- Joins a stand post to the ground skid of a portable drill unit, and carries a vacuum pump.
- Datum: the skid's axis, at the unit's centre plane.
- Skid: carbon tube, 16 mm outside, passing through, with a horizontal 3.4 mm cross hole at 108 mm.
- Post: the same tube. Its axis meets the skid's at 55 mm and leans 9° toward the centre. It ends 11 mm from the skid's axis, with a 3.4 mm cross hole 18 mm further up, parallel to the skid's.
- Pump: 180 g, upright, with a 54.5 x 42 mm base. Two M3 threads, 7 mm deep, lie at 88 mm, 17 mm to each side of the skid; the base reaches from 69.5 to 124 mm.
- The joint itself rests on the ground. Worst case: the whole 7.5 kg unit on one.
- 20 a year; the same piece serves both ends, turned round.

The skid's sleeve is also the ground contact, so I make it 80 mm long and 25.4 mm outside. That puts 4.55 mm of nylon between the ground and the carbon tube. 74 N is a small load for it, and scuffing matters more.

The post's socket is 31 mm deep and leans 9°. The post stands on the socket's floor, so weight doesn't hang on the cross bolt. One M3 bolt fixes each tube.

The pump stands on a 4 mm shelf, 61 x 44 mm, whose top lies 15 mm above the skid's axis. It grows out of the sleeve's top, which supports it along the middle. Screws enter from below on both sides of the sleeve, where a driver can reach them.

Sintered PA12 needs no mould for 20 pieces with two bores at an odd angle.

CAD program (build123d, mm):

```python
"""Post foot. Sits on the skid, at +x, and has a shelf for a pump."""

import math
from build123d import *

RAIL_D = 16
SOCKET_PLAY = 0.3
SLEEVE_WALL = 5
CROSS_BOLT = {25: 35, 22: 30, 20: 30, 16: 25}  # length of the M3 bolt across a socket, by tube
CLEAR = {2: 2.4, 3: 3.4, 4: 4.5, 5: 5.5}
POST_X = 55
UNIT_PUMP_X = 88
SHELF_H = 15
SKID_WALL = 4.7
POST_S0 = 11
POST_LEAN = 9
POST_BOLT = 18
SKID_BOLT_X = 108
CUT, HERE = Mode.SUBTRACT, Location()
BASE = (Align.CENTER, Align.CENTER, Align.MIN)
SIDES = (1, -1)


def sin(angle):
    return math.sin(math.radians(angle))


def cos(angle):
    return math.cos(math.radians(angle))


def at(origin, z=(0, 0, 1), x=None):
    """A place whose z axis points along z."""
    return Plane(origin, x or ((1, 0, 0) if abs(z[0]) < 0.99 else (0, 1, 0)), z).location


def along_x(x=0, y=0, z=0, way=1):
    return at((x, y, z), (way, 0, 0))


def along_y(x=0, y=0, z=0, way=1):
    return at((x, y, z), (0, way, 0))


def circle_of(pcd, count, start=0):
    return [(pcd / 2 * cos(start + 360 * k / count), pcd / 2 * sin(start + 360 * k / count)) for k in range(count)]


def outline(points):
    """A flat face through corners (x, y) or (x, y, corner radius)."""
    face = Face(Wire.make_polygon([(p[0], p[1], 0) for p in points]))
    for x, y, radius in (p for p in points if len(p) == 3):
        face = face.fillet_2d(radius, [face.vertices().sort_by_distance((x, y, 0))[0]])
    return face


def rounded(points, radius):
    return [(x, y, radius) for x, y in points]


def rectangle(x0, x1, y0, y1, radius=0):
    corners = [(x0, y0), (x1, y0), (x1, y1), (x0, y1)]
    return rounded(corners, radius) if radius else corners


def prism(points, z0, z1, place=HERE, mode=Mode.ADD):
    plane = Plane(place)
    extrude(place * Pos(0, 0, z0) * outline(points), z1 - z0, dir=plane.z_dir, mode=mode)


def block(x0, x1, y0, y1, z0, z1, place=HERE, mode=Mode.ADD, r=0):
    prism(rectangle(x0, x1, y0, y1, r), z0, z1, place, mode)


def turned(points, place=HERE, mode=Mode.ADD):
    """Revolves corners (radius, z) about the place's z axis."""
    revolve(place * Rot(90, 0, 0) * outline(points), Axis(place.position, Plane(place).z_dir), mode=mode)


def rod(d, z0, z1, place=HERE, mode=Mode.ADD):
    with Locations(place * Pos(0, 0, z0)):
        Cylinder(d / 2, z1 - z0, align=BASE, mode=mode)


def holes(d, spots, z0, z1, place=HERE):
    with Locations(*[place * Pos(x, y, z0) for x, y in spots]):
        Cylinder(d / 2, z1 - z0, align=BASE, mode=CUT)


def hexagon(flats):
    return circle_of(flats / cos(30), 6)


def sleeve(tube, z0, z1, place=HERE, wall=SLEEVE_WALL):
    """The outside of a socket, with rounded ends."""
    r = tube / 2 + wall
    turned([(0, z0), (r, z0, 2), (r, z1, 2), (0, z1)], place)


def socket(tube, z0, z1, place=HERE, through=False):
    """A tube's seat from its floor at z0 to its mouth at z1, with a lead-in."""
    r = (tube + SOCKET_PLAY) / 2
    start = [(0, z0 - 1), (r + 0.8, z0 - 1), (r + 0.8, z0), (r, z0 + 0.8)] if through else [(0, z0), (r, z0)]
    turned([*start, (r, z1 - 0.8), (r + 0.8, z1), (r + 0.8, z1 + 1), (0, z1 + 1)], place, CUT)


def bolt_seat(tube):
    return (CROSS_BOLT[tube] - 4.5) / 2


def cross_hole(tube, place, deep=8, either=False):
    """Hole, head recess and nut pocket of an M3 bolt across a socket; the head lies toward the place's z, or on either side."""
    seat = bolt_seat(tube)
    rod(CLEAR[3], -seat, seat, place, CUT)
    if either:
        prism(hexagon(5.8), seat, seat + deep, place, CUT)
    else:
        rod(6.6, seat, seat + deep, place, CUT)
    prism(hexagon(5.8), -seat - deep, -seat, place, CUT)


POST = Pos(POST_X, 0, 0) * Rot(0, -POST_LEAN, 0)  # from the skid's middle
POST_FOOT_BOLTS = [POST * along_y(z=POST_S0 + POST_BOLT), along_y(SKID_BOLT_X)]
SHELF_SPOTS = [(UNIT_PUMP_X, s * 17) for s in SIDES]

with BuildPart() as foot:
    sleeve(RAIL_D, POST_X - 17, SKID_BOLT_X + 10, along_x(), SKID_WALL)
    sleeve(RAIL_D, 0, 42, POST, SKID_WALL - 0.2)
    block(POST_X + 8, SKID_BOLT_X + 16, -22, 22, SHELF_H - 4, SHELF_H, r=5)
    socket(RAIL_D, POST_X - 17, SKID_BOLT_X + 10, along_x(), through=True)
    socket(RAIL_D, POST_S0, 42, POST)
    for bolt in POST_FOOT_BOLTS:
        cross_hole(RAIL_D, bolt)
    holes(CLEAR[3], SHELF_SPOTS, 0, SHELF_H)

result = foot.part
```
